The visible front of a lockable rack drawer has to fill a standard 482.6 x 132.1 mm face and cover the sockets of the rack screws behind it. From the centreline and the base of the rack space (the face starts 0.6 up), it carries these: a lock barrel of 12 mm with two flats 10.5 apart, above and below, at x = 0, z = 117.5; captive thumbscrews with 8 mm clinch shanks at x = ±232.55, z = 95.25; and handles held by M3 screws at x = ±232.55, z = 45 and 75. The tray behind locates it with upright tabs, 1.2 x 9.6 mm, at x = ±212, z = 114.8, and is joined to it along strips from x = ±199 to ±217, z = 13 to 105. One handle may be pulled with 200 N. The face is painted, 0.08 mm thick, and the lock's hole isn't masked. Indoor use; 3,000 a year.

The handles sit outboard of the tray, so a pull bends the panel's ends. From the middle of the joining strip to the handle is about 25 mm: 200 x 25 = 5,000 N mm. Over a strip 60 mm high, 2 mm sheet has a section modulus of 40 mm³, giving 125 MPa. S235 yields at 235 MPa, so 2 mm is enough.

The panel is a flat laser-cut blank with no bends, spot welded to the tray and powder coated. Its corners have a 4 mm radius. The lower edge steps up 1.2 mm outside x = ±212.

The two tab slots are 2 x 10 mm: one sheet thickness wide for clean cutting, and only 0.4 mm higher than the tab, so they set the panel's height. The lock's hole is 12.4 mm with flats 10.9 mm apart. Of the 0.4 mm of play, paint takes 0.16 mm, and the flats still keep the barrel from turning.

The part in FreeCAD (millimetres):

```python
"""Front panel."""

import FreeCAD as App
import Part
from FreeCAD import Vector

M3_CLEAR = 3.4
U = 44.45
U_HOLES = (6.35, U / 2, U - 6.35)
COLUMN_X = 465.1 / 2
FACE_W, FACE_H = 482.6, 132.1  # 19-inch panel, 3U
BOTTOM = 0.6
FACE_TOP = BOTTOM + FACE_H
CORNER_R = 4
THUMB_Z = 2 * U + U_HOLES[0]
PANEL_T, PANEL_FRONT = 2, -9
PANEL_BACK = PANEL_FRONT + PANEL_T  # leaves 5 for the rack screws' heads; an M6 pan head takes 4.6
STEP = 1.2  # the ends of the lower edge stand this much higher
TAB_X = 212
TAB_Z = 114.8
TAB_SLOT = (2, 10)
HANDLE_R = 15
HANDLE_Z = 60
LOCK_Z = 117.5
LOCK_HEAD_D = 16
LOCK_D = 12
LOCK_FLATS = 10.5
LOCK_HOLE_PLAY = 0.4  # in the bare panel; the powder takes about half of it
FERRULE_SHANK = 8  # clinched into the panel
SIDES = (1, -1)


def plate(width, height, x, z):
    """Box as thick as the panel, centred on x and z."""
    corner = Vector(x - width / 2, PANEL_FRONT, z - height / 2)
    return Part.makeBox(width, PANEL_T, height, corner)


def disc(radius, x, z):
    """Cylinder as long as the panel is thick, from its back toward the front."""
    return Part.makeCylinder(radius, PANEL_T, Vector(x, PANEL_BACK, z), Vector(0, -1, 0))


panel = plate(FACE_W, FACE_H - STEP, 0, FACE_TOP - (FACE_H - STEP) / 2)
corners = [e for e in panel.Edges if abs(e.tangentAt(e.FirstParameter).y) > 0.9]
panel = panel.makeFillet(CORNER_R, corners)
panel = panel.fuse(plate(2 * TAB_X, FACE_H, 0, FACE_TOP - FACE_H / 2)).removeSplitter()

holes = [plate(*TAB_SLOT, s * TAB_X, TAB_Z) for s in SIDES]
holes += [disc(FERRULE_SHANK / 2, s * COLUMN_X, THUMB_Z) for s in SIDES]
holes += [
    disc(M3_CLEAR / 2, s * COLUMN_X, HANDLE_Z + e * HANDLE_R) for s in SIDES for e in SIDES
]

# double-D hole for the lock's barrel
lock_hole = disc((LOCK_D + LOCK_HOLE_PLAY) / 2, 0, LOCK_Z).common(
    plate(LOCK_HEAD_D, LOCK_FLATS + LOCK_HOLE_PLAY, 0, LOCK_Z)
)

result = panel.cut(Part.makeCompound(holes)).cut(lock_hole)
Part.show(result)
```
